- Transfers the thrust of a ball nut to the carriage above it: 883 N, both ways along the screw.
- Datum: screw axis, in the face where the nut's flange bears; minus is away from the flange.
- Nut: 28 mm body, going through toward minus; flange screws M4 at (±17, ±5.5). Before these are locked, the nut must be able to shift 0.2 mm in any direction to find the screw's line.
- Carriage: flat seats 4 mm above the axis, M4 threads at ±29, −5 and −19; 3 mm dowels at ±29, −12.
- Room: 18.8 mm radius round the screw, widening to ±24 within 10 mm of its height. Further out, rail tops lie 5.5 mm below the axis, and guide blocks begin at −26.7 and +14.7.
- Closed, greased housing; 800 a year.

The flange face sets the nut's direction, so it must be square to the screw, or the nut would bind. The bracket is milled from 6061-T6 bar. Its seats and dowel holes set how it stands in the carriage, so they are cut with the finished flange face screwed against a square fixture by its M4 threads. The bore leaves the nut play, so it does not set the direction.

The bore is 28.4 mm, which gives the nut its 0.2 mm each way; the flange screws then hold it by friction. The ring round it has an 18 mm radius, so 3.8 mm of wall, and keeps 0.8 mm to the housing. Beside the bore it widens to ±23.3 mm to take the M4 threads, 11.5 mm deep.

Two wings reach out to ±35 mm under the carriage. They are 8 mm high and pass 1.5 mm above the rails. The carriage screws' heads are sunk into them from below. With 24 mm of length, the bracket fits between the guide blocks. One dowel enters a hole and the other a slot; both are blind, so no dowel can drop onto a rail.

The model, in CadQuery:

```python
"""Nut bracket. The screw's axis runs along y at z = 23. y = 0 is the middle of the bracket's length, and the nut's flange bears on the face at y = 12.
FLANGE_Y, BRACKET_Y and BRACKET_SCREWS count y from the carriage's middle instead."""

import cadquery as cq

AXIS_Z = 23
SIDES = (-1, 1)
PITCH = {2.5: 0.45, 3: 0.5, 4: 0.7, 5: 0.8}
CLEAR = {2.5: 2.9, 3: 3.4, 4: 4.5, 5: 5.5}
COUNTERBORE = {3: 6, 4: 7.5, 5: 9.5}
RUN_OUT = 1.6  # pitches of core hole under a blind thread
REAM_STOCK, REAM_RUN_OUT = 0.2, 0.6
LEAD_IN = 0.3
DOWEL_SLOT, DOWEL_SLOT_PLAY = 0.6, 0.02  # the left dowel of a pair enters a slot: its straight length, and its width over the dowel's size
RAIL_X = 29
NUT_D = 28
FLANGE_Z = 9
NUT_SCREW_X, NUT_SCREW_Z, NUT_TAP, FLANGE_Y = 17, 5.5, 11.5, 6
NUT_FLOAT = 0.2  # each way in its bracket, until its screws are locked
BRACKET_L, BRACKET_R, BRACKET_X, BRACKET_ROOT = 24, 18, 23.3, 3.2
WING_X, WING_BOTTOM, WING_TOP = 35, 19, 27
BRACKET_Y, BRACKET_BORE = FLANGE_Y - BRACKET_L / 2, NUT_D + 2 * NUT_FLOAT
BRACKET_SCREW_Y = 7
BRACKET_SEAT = 23.2
BRACKET_PIN_D = 3
WING_PIN_HOLE = 4.5

BRACKET_SCREWS = [(side * RAIL_X, BRACKET_Y + end * BRACKET_SCREW_Y) for end in SIDES for side in SIDES]


def core_depth(d, depth):
    return round(depth + RUN_OUT * PITCH[d], 1)


def is_root(edge):
    x, z = abs(edge.Center().x), edge.Center().z
    at_barrel = x < BRACKET_R and abs(abs(z - AXIS_Z) - FLANGE_Z) < 0.01
    under_wing = abs(x - BRACKET_X) < 0.01 and abs(z - WING_BOTTOM) < 0.01
    return at_barrel or under_wing


flange_face = cq.Workplane("ZX", origin=(0, BRACKET_L / 2, AXIS_Z))  # local x is z, local y is x
wing_face = cq.Workplane("XY", origin=(0, 0, WING_TOP))
seat_face = cq.Workplane("XY", origin=(0, 0, BRACKET_SEAT))

block = cq.Workplane("XY").box(2 * BRACKET_X, BRACKET_L, 2 * FLANGE_Z).translate((0, 0, AXIS_Z))
wings = (
    cq.Workplane("XY")
    .box(2 * WING_X, BRACKET_L, WING_TOP - WING_BOTTOM, centered=(True, True, False))
    .translate((0, 0, WING_BOTTOM))
)
bracket = (
    cq.Workplane("XZ", origin=(0, 0, AXIS_Z))
    .circle(BRACKET_R)
    .extrude(BRACKET_L / 2, both=True)
    .union(block)
    .union(wings)
    .edges("|Y")
    .filter(is_root)
    .fillet(BRACKET_ROOT)
)

# Bore for the nut
bracket = bracket.copyWorkplane(flange_face).hole(BRACKET_BORE)
bracket = bracket.copyWorkplane(flange_face).circle(BRACKET_BORE / 2 + LEAD_IN).cutBlind(-LEAD_IN, taper=45)

# Blind threads, with the core hole that runs on under them
for d, depth in ((4 - PITCH[4], core_depth(4, NUT_TAP)), (4, NUT_TAP)):
    bracket = (
        bracket.copyWorkplane(flange_face)
        .rarray(2 * NUT_SCREW_Z, 2 * NUT_SCREW_X, 2, 2)
        .hole(d, depth)
    )

# Screws through the wings, counterbored from below
screws = [(x, y - BRACKET_Y) for x, y in BRACKET_SCREWS]
bracket = bracket.copyWorkplane(wing_face).pushPoints(screws).hole(CLEAR[4], WING_TOP)
bracket = bracket.copyWorkplane(seat_face).pushPoints(screws).hole(COUNTERBORE[4], BRACKET_SEAT)

# For a pair of dowels: an H7 hole on the right, and on the left a slot that takes up the error in their distance
left, right = [(side * RAIL_X, 0) for side in SIDES]
bracket = (
    bracket.copyWorkplane(wing_face)
    .pushPoints([left, right])
    .hole(BRACKET_PIN_D - REAM_STOCK, WING_PIN_HOLE + REAM_RUN_OUT)
)
bracket = bracket.copyWorkplane(wing_face).pushPoints([right]).hole(BRACKET_PIN_D, WING_PIN_HOLE)
bracket = (
    bracket.copyWorkplane(wing_face)
    .pushPoints([right])
    .circle(BRACKET_PIN_D / 2 + LEAD_IN)
    .cutBlind(-LEAD_IN, taper=45)
)
for width, deep, taper in (
    (BRACKET_PIN_D + DOWEL_SLOT_PLAY, WING_PIN_HOLE, 0),
    (BRACKET_PIN_D + 2 * LEAD_IN, LEAD_IN, 45),
):
    bracket = (
        bracket.copyWorkplane(wing_face)
        .pushPoints([left])
        .slot2D(DOWEL_SLOT + width, width)
        .cutBlind(-deep, taper=taper)
    )

result = bracket
```
